A pool robot's filter basket is lifted out by this cover, which also filters the water that leaves through its top. The basket's rim is 145.2 × 236.6 mm outside, with 2 mm walls and corners of 30 mm radius in front and 33.5 mm behind; it slopes 4° down to the rear. Below it the rear wall leans inward by 7.5°. Each side wall has a window 24 mm wide and 18 mm high, centred 65 mm behind the front face, with its upper edge 14.5 mm below the rim there. A lid leaves about 20 mm over the middle of the rim and 10 mm near the sides. The basket carries 1 kg of wet debris; allow 30 N with jerks. Particles from 0.2 mm must stay inside, also at the windows, and wet fingers must open it without tools. Yearly need: 20,000.

Polypropylene suits a springy catch that is opened after every clean. It is moulded over a die-cut polyester mesh of 180 micron, so there is no seam for dirt to pass.

The frame is a 2.5 mm plate with windows, and a shallow skirt leads it into the rim. The skirt has 1.2 mm of room in front and at the sides, too much to centre the cover. At the same distance from the plate's edge all round, its lower edge would run 0.2 mm into the leaning rear wall: so its rear run lies 1 mm further forward, which leaves 0.8 mm there. The catches centre the cover, with 0.1 mm of room at each side wall and 0.4 mm at each end of their windows.

A hollow grip, 126 mm long and 25 mm wide, stands 12 mm above the plate, which leaves about 5 mm under the lid. Its long sides lean inward by 9°. Without a ledge and at a friction of 0.4, wet fingers must pinch it with 15 N / (0.4 × cos 9° - sin 9°) = 63 N to lift 30 N, which is too much for many hands. So each long side has a lip at its top, 3 mm out, 2 mm thick and 50 mm long in the middle, with 10 mm of height under it for the fingertips. A slide forms each lip's underside; the cross ribs start beyond the lips' ends, clear of fingers and slides.

The load runs from the grip's ends to the side windows. Two cross ribs, up to 9 mm high, carry it: 15 N × 54 mm on two sections 2.3 × 11.5 mm gives 8 MPa.

Each catch is a leg 31 mm wide and at most 1.45 mm thick. It laps its window by 3.5 mm at the sides and below, from inside, so dirt stays in. A pad 23.2 mm wide fills the window, and its top edge reaches through the full 2 mm wall. A fingertip on the pad bends the leg inward and frees it.

The part in CadQuery (millimetres):

```python
"""Basket cover. A ribbed frame with the grip; tall ribs lead the basket's weight from the grip to two catches.
Each catch laps a window of the basket from inside, so that no dirt gets by, and a fingertip on its pad frees it with about 10 N.
x runs to the rear from 7 mm ahead of the basket's front face, y = 0 is the basket's middle, and z is up. The rim lies at z = 172.5 - 0.07 x, parallel to the robot's deck."""

import math
import cadquery as cq

WALL = 2.5
RAKE = 0.07                                  # the deck's fall to the rear
BASKET_T, BASKET_TOP, MESH_T = 2, 172.5, 0.3
BASKET_ROWS = [(23, 9.5, 118.5, 115.5, 28, 16), (72, 8.6, 140.5, 116.4, 29, 24), (175, 7, 154, 118.3, 30, 35)]
BAR_W = 5
BASKET_RIB_X, BASKET_RIB_Y, GRIP_X, GRIP_HALF, GRIP_W, GRIP_H = (53, 91), (-50, 0, 50), 71, 63, 25, 12
LIP_X, LIP_T, LIP_HALF = 13.9, 2, 25         # the grip's two lips: half the width over them, so that they stand out by 3, their thickness and half their length
COVER_RIB = [(28, 0.2), (52, 9), (92, 9), (115.8, 4)]    # the height of the cover's two cross ribs, (y, height)


def tan(degrees):
    return math.tan(math.radians(degrees))


def deck_z(x, level):
    """Height at x of a plane that lies parallel to the deck."""
    return level - RAKE * x


def deck_plane(level):
    """A plane parallel to the deck, at `level` at x = 0."""
    return cq.Plane((0, 0, level), (1, 0, -RAKE), (RAKE, 0, 1))


def ring(level, x0, x1, half, r0, r1):
    """An outline seen from above: sides straight, corners round. It lies at `level` at x = 0 and falls by RAKE."""
    cos = 1 / math.hypot(1, RAKE)
    front, rear = x0 / cos, x1 / cos
    return (
        cq.Workplane(deck_plane(level))
        .moveTo(front, r0 - half)
        .lineTo(front, half - r0)
        .tangentArcPoint((r0, r0))
        .lineTo(rear - r1, half)
        .tangentArcPoint((r1, -r1))
        .lineTo(rear, r1 - half)
        .tangentArcPoint((-r1, -r1))
        .lineTo(front + r0, -half)
        .tangentArcPoint((-r0, r0))
        .close()
        .val()
    )


def stack(*rows):
    """A solid with straight flanks from one outline to the next."""
    return cq.Workplane(obj=cq.Solid.makeLoft([ring(*row) for row in rows], True))


def pad(x0, x1, y0, y1, z0, z1, r, draft):
    """A block on the basket's rim, with round corners, that narrows from z0 to z1."""
    wires = []
    for z, less in ((z0, 0), (z1, abs(z1 - z0) * tan(draft))):
        a, b, c, d = min(x0, x1) + less, max(x0, x1) - less, min(y0, y1) + less, max(y0, y1) - less
        wire = cq.Wire.makePolygon([cq.Vector(*p) for p in ((a, c, z), (b, c, z), (b, d, z), (a, d, z))], close=True)
        wires.append(wire.fillet2D(max(r - less, 0.3), wire.Vertices()) if r else wire)
    return cq.Workplane(obj=cq.Solid.makeLoft(wires, True).moved(BASKET_DECK))


TOP_MESH = (22, 138, 98)    # from and to along x, half width
CLIP_X, CLIP_Z, CLIP_WINDOW = sum(BASKET_RIB_X) / 2, 153, (24, 18)    # the cover's catches, and the windows that their pads fill
CLIP_T, CLIP_BARB, CLIP_LAP, CLIP_GAP = 1.45, 2.3, 3.5, 0.1
BASKET_DECK = cq.Location(deck_plane(BASKET_TOP))


def grip(less, z0):
    return pad(GRIP_X - GRIP_W / 2 + less, GRIP_X + GRIP_W / 2 - less, less - GRIP_HALF, GRIP_HALF - less, z0, WALL + GRIP_H - less, GRIP_W / 2 - less - 0.5, 9)


def clip_face(z):
    """Half the width over the cover's catches, which lie close against the basket's side walls."""
    (z0, _, _, h0, *_), (z1, _, _, h1, *_) = BASKET_ROWS[1:]
    return h0 + (h1 - h0) * (z - z0) / (z1 + 1 - z0) - BASKET_T - CLIP_GAP


def prism(sections):
    """A solid with straight flanks between two polygons."""
    wires = [cq.Wire.makePolygon([cq.Vector(*p) for p in points], close=True) for points in sections]
    return cq.Workplane(obj=cq.Solid.makeLoft(wires, True))


def lengthwise(outline, x, half, way):
    """A section of (y, z) points, drawn out to each side of x; it narrows downward."""
    return prism([[(x + end * (half + 0.012 * (z - CLIP_Z)), way * y, z) for y, z in outline] for end in (-1, 1)])


def cross_rib(x, way):
    """One half of a cross rib, from the grip to a catch; it narrows upward."""
    crest = [(y, WALL + z) for y, z in ((COVER_RIB[0][0], -0.1), *COVER_RIB, (COVER_RIB[-1][0] + 0.2, -0.1))]
    rib = prism([[(x + side * (1.25 - 0.02 * z) - RAKE * (z - WALL), way * y, z) for y, z in crest] for side in (-1, 1)])
    return cq.Workplane(obj=rib.val().moved(BASKET_DECK))


def outline(level, less, ahead=0):
    """The cover's outline, drawn in by `less`; `ahead` moves the rear run forward."""
    return level, 7.1 + less, 153 - less - ahead, 118.1 - less, 30 - less, 34.5 - less


(x0, x1, half), top, wall, (wide, high) = TOP_MESH, BASKET_TOP + WALL, clip_face(CLIP_Z), CLIP_WINDOW
cover = stack(outline(BASKET_TOP, 0), outline(top, 0.1))

# the skirt, clear of the leaning rear wall
skirt = stack(outline(BASKET_TOP - 4, 3.2, 1), outline(BASKET_TOP + 1, 2.9, 1))
skirt = skirt.cut(stack(outline(BASKET_TOP - 5, 4.5, 1), outline(BASKET_TOP + 2, 4.8, 1)))
cover = cover.union(skirt)

ys, (front, rear), gap = (BAR_W / 2 - half, *BASKET_RIB_Y, half - BAR_W / 2), BASKET_RIB_X, 1.6
windows = [(a, b, c + gap, d - gap) for a, b in ((x0 + 4, front - gap), (rear + gap, x1 - 4)) for c, d in zip(ys, ys[1:])]
windows += [(front + gap, rear - gap, way * (GRIP_HALF + 4), way * (ys[-1] - gap)) for way in (-1, 1)]
for window in windows:
    cover = cover.cut(pad(*window, 0, 3.5, 3, -6))

cover = cover.union(grip(0, WALL - 0.1))
cover = cover.union(pad(GRIP_X - LIP_X, GRIP_X + LIP_X, -LIP_HALF, LIP_HALF, WALL + GRIP_H - LIP_T, WALL + GRIP_H, 3, 5))    # the lips for the fingertips

end, rise = COVER_RIB[-1]
for way in (-1, 1):
    for x in BASKET_RIB_X:
        cover = cover.union(cross_rib(x, way))
    cover = cover.union(pad(front - 1.1, rear + 1.1, way * (end - 2.5), way * (end + 0.2), WALL - 0.1, WALL + rise, 0, 5))
cover = cover.cut(grip(2, 0)).cut(pad(x0, x1, -half, half, 0, MESH_T, 3, 0))

root, foot, sill = deck_z(CLIP_X, top - 1.2), CLIP_Z - high - CLIP_LAP, CLIP_Z - high + 0.4
a, b = CLIP_X - wide / 2 - CLIP_LAP - 1.5, CLIP_X + wide / 2 + CLIP_LAP + 1.5
for way in (-1, 1):
    notch = (
        cq.Workplane("XZ", origin=(0, way * 117.5, 0))
        .polyline([(a, 150), (b, 150), (b, deck_z(b, BASKET_TOP)), (a, deck_z(a, BASKET_TOP))])
        .close()
        .extrude(7.5, both=True)
    )
    catch = lengthwise([(wall, root), (wall, CLIP_Z), (clip_face(foot), foot), (wall - CLIP_T + 0.32, foot), (wall - CLIP_T, root)], CLIP_X, wide / 2 + CLIP_LAP, way)
    barb = lengthwise([(wall - 0.5, CLIP_Z - 0.1), (wall + CLIP_BARB, CLIP_Z - 0.1), (wall + CLIP_BARB - 0.05, CLIP_Z - 2), (wall + 1, CLIP_Z - 5), (wall + 0.8, sill + 2.5), (wall - 0.5, sill)], CLIP_X, wide / 2 - 0.4, way)
    cover = cover.cut(notch).union(catch).union(barb)

result = cover
```
